This is the outer column of a telescopic leg that levels a drilling rig on rough, muddy ground. Measured from its lower end, a 150 mm square cross beam meets one side, centred 84 mm up. A 150 mm square inner leg slides inside on pads that stand 4.5 mm proud of each face and are faced to suit the column as measured. A hydraulic cylinder with an eye 154 mm wide hangs inside from a 40 mm pin, 1,230 mm up and square to the beam; its two hoses and its encoder's lead leave in one 24 mm bundle 1,100 mm up, through a side that the pin crosses. The cylinder pushes up with as much as 159 kN. The open top needs a removable cover, since the cylinder comes out there. 48 are needed a year.

The column has to guide a square leg, hang a cylinder and pass its force down to the beam, so a stock square tube does all three. I take 180 x 180 x 10 in S355. Its inside of 160 leaves 1 mm in all around the leg and its pads, and 6 mm beside the cylinder's eye. Stock tube of this size can be off by more than that 1 mm, so the leg fits only because its pads are faced to each column.

The tube is sawn to 1,300, which leaves 70 above the pin. The 40 mm pin hole goes through both walls. Bearing pressure is 159,000 / (2 x 40 x 10) = 199 MPa, below the 355 MPa yield, so the walls need no bosses.

One 50 mm hole at 1,100 lets the bundle of hoses out, in one wall only. Two M5 holes in the top edge, centred in the wall thickness, take the cover's screws.

The model, in FreeCAD:

```python
"""Post."""

import math
import FreeCAD as App
import Part
from FreeCAD import Vector

X = Vector(1, 0, 0)
Z = Vector(0, 0, 1)
SIDES = (-1, 1)
EDGE_BREAK = 0.3  # cut edges that a hand meets are dressed to this before welding and painting
PIN_HOLE = 40
POST_W = 180
POST_WALL = 10
POST_L = 1300
POST_PIN, POST_PORT, PORT_D = 1230, 1100, 50  # up the post
CAP_SCREWS = [(0, s * (POST_W - POST_WALL) / 2) for s in SIDES]  # the leg cylinder comes out at the top


def sharp_edges(part, smallest_hole):
    """The sharp outside edges of a cut piece, with the mouths of holes from that diameter up."""
    edges = []
    for edge in part.Edges:
        if len(edge.Vertexes) == 1:
            if round(edge.Length / math.pi) >= smallest_hole:
                edges.append(edge)
        elif min(abs(edge.CenterOfMass.z), abs(edge.CenterOfMass.z - POST_L)) < 1e-4:
            edges.append(edge)
    return edges


def rounded_bar(width, height, radius, length):
    """A solid bar along z with rounded corners."""
    bar = Part.makeBox(width, height, length, Vector(-width / 2, -height / 2, 0))
    corners = [e for e in bar.Edges if abs(e.CenterOfMass.z - length / 2) < 1e-4]
    return bar.makeFillet(radius, corners)


def box_tube(width, height, wall, length):
    """A hollow section along z."""
    outside = rounded_bar(width, height, 2 * wall, length)
    inside = rounded_bar(width - 2 * wall, height - 2 * wall, wall, length)
    return outside.cut(inside)


def make_post():
    piece = box_tube(POST_W, POST_W, POST_WALL, POST_L)
    piece = piece.cut(Part.makeCylinder(PIN_HOLE / 2, 2 * POST_W, Vector(-POST_W, 0, POST_PIN), X))
    # the hoses leave here
    piece = piece.cut(Part.makeCylinder(PORT_D / 2, POST_W, Vector(0, 0, POST_PORT), X))
    for x, y in CAP_SCREWS:
        piece = piece.cut(Part.makeCylinder(5 / 2, 16, Vector(x, y, POST_L), -Z))
    return piece.makeChamfer(EDGE_BREAK, sharp_edges(piece, 20))


result = make_post()
Part.show(result)
```
